This shaft carries torque from a worm gearbox to the track wheel of a panel-washing robot: 20 N m at peak, with 800 N allowed for the track's pull across it. Take the wheel's mid-plane as datum. The gearbox's hollow output, 14 mm bore with a 5 mm keyway, lies from 38 to 101 mm inboard. Two 15 × 32 × 9 mm bearings lie from 26.5 to 35.5 mm, one on each side. The inboard one locates the shaft; the outboard one must come off by hand with its plate. The wheel hub is 31.6 mm wide, with a 15 mm bore and a 5 mm keyway. Lip seals for a 20 mm land run from 21 to 26 mm on both sides; outboard, a separate 10 mm sleeve with a 15 mm bore, bonded to the shaft, provides the land and retains the wheel. Spray is constant, and 400 are needed yearly.

Four diameters along 136 mm do all the locating. The shaft is turned from 303 stainless, which machines well and needs no plating under the seal.

- The gearbox end is 13.97 mm and slides into the hollow output.
- The inboard journal is 15.01 mm, a press fit, because that bearing locates the shaft.
- A 20 mm collar, 10.5 mm long, is the bearing's shoulder, the inner seal's land and the wheel's stop.
- The outboard end is 14.98 mm, so wheel, sleeve and outer bearing slide on.

Both keyseats are 5 mm wide, 25 long and 3 deep, on the same side, so one milling set-up cuts them. At 20 N m the keyed 14 mm section sees about 43 MPa in shear. Track pull at midspan gives 800 × 62 / 4 = 12,400 N mm, or about 48 MPa at the wheel's keyseat. Both ends and the inboard steps have 0.5 mm lead-ins.

The model, in build123d:

```python
"""Drive shaft. The inner bearing locates it, and is pressed on; the outer one floats."""

from build123d import *

SIDES = LEFT, RIGHT = -1, 1
BEARINGS = {"6000": (10, 15.1, 26, 8), "6002": (15, 20.4, 32, 9), "6004": (20, 27, 42, 12)}  # bore, inner ring, outside, width
KEY = (5, 25, 3, 2.3)
LEAD_IN = 0.5
FRAME_Y, PLATE_T = 170, 5
SIDE_Y = FRAME_Y + PLATE_T
TRACK_Y = 210
SPAN = 2 * (TRACK_Y - SIDE_Y)  # between side plate and outer plate
HUB_SEAT = 32
SLIP = 0.03
JOURNAL_GRIP = 0.01
SERVICE_PLAY = 0.02  # greased journals, whose bearing comes off by hand with its plate when the track is changed
PILOT_L = 4.5
SEAL_LAND = 20
END_SEAL_W = 4
BEARING_FLOOR = END_SEAL_W - PILOT_L
BEARING_FACE = BEARING_FLOOR + BEARINGS["6002"][3]  # how far a housed bearing stands off its plate
GEAR_W = 63
GEAR_BORE = 14
GEAR_FACE = 29.5
GEAR_Y = FRAME_Y - GEAR_FACE
AFT = (1, 0, 0)
ON_BASE = (Align.CENTER, Align.CENTER, Align.MIN)
CUT = Mode.SUBTRACT


def rod(d, z0, z1, mode=Mode.ADD):
    with Locations((0, 0, min(z0, z1))):
        Cylinder(d / 2, abs(z1 - z0), align=ON_BASE, mode=mode)


def rims(builder, *where):
    """The circular edges about z of these (diameter, height)."""
    return [e for e in builder.edges().filter_by(GeomType.CIRCLE) for d, z in where
            if abs(2 * e.radius - d) < 0.005 and (e.arc_center - Vector(0, 0, z)).length < 0.005]


def keyseat(key, d, z):
    width, length, depth, _ = key
    with BuildSketch(Plane.YZ.offset(d / 2 - depth)) as slot:
        with Locations((0, z)):
            SlotOverall(length, width, rotation=90)
    extrude(slot.sketch, width, dir=AFT, mode=CUT)


DRIVE_BORE = BEARINGS["6002"][0]
JOURNAL, FREE_JOURNAL = DRIVE_BORE + JOURNAL_GRIP, DRIVE_BORE - SERVICE_PLAY
SHAFT_KEYS = [(GEAR_Y - TRACK_Y, GEAR_BORE), (0, DRIVE_BORE)]  # middle of each key, and the diameter there
SHAFT_STEPS = (*[GEAR_Y + s * GEAR_W / 2 - TRACK_Y for s in SIDES], BEARING_FACE - SPAN / 2, -HUB_SEAT / 2, SPAN / 2)  # inner end, journal, collar, wheel seat, outer end

start, step, collar, wheel_seat, end = SHAFT_STEPS
with BuildPart() as shaft:
    rod(GEAR_BORE - SLIP, start, step)
    rod(JOURNAL, step, collar)
    rod(SEAL_LAND, collar, wheel_seat)
    rod(FREE_JOURNAL, wheel_seat, end)
    chamfer(rims(shaft, (GEAR_BORE - SLIP, start), (JOURNAL, step), (SEAL_LAND, collar), (FREE_JOURNAL, end)), LEAD_IN)
    for z, d in SHAFT_KEYS:
        keyseat(KEY, d, z)

result = shaft.part
```
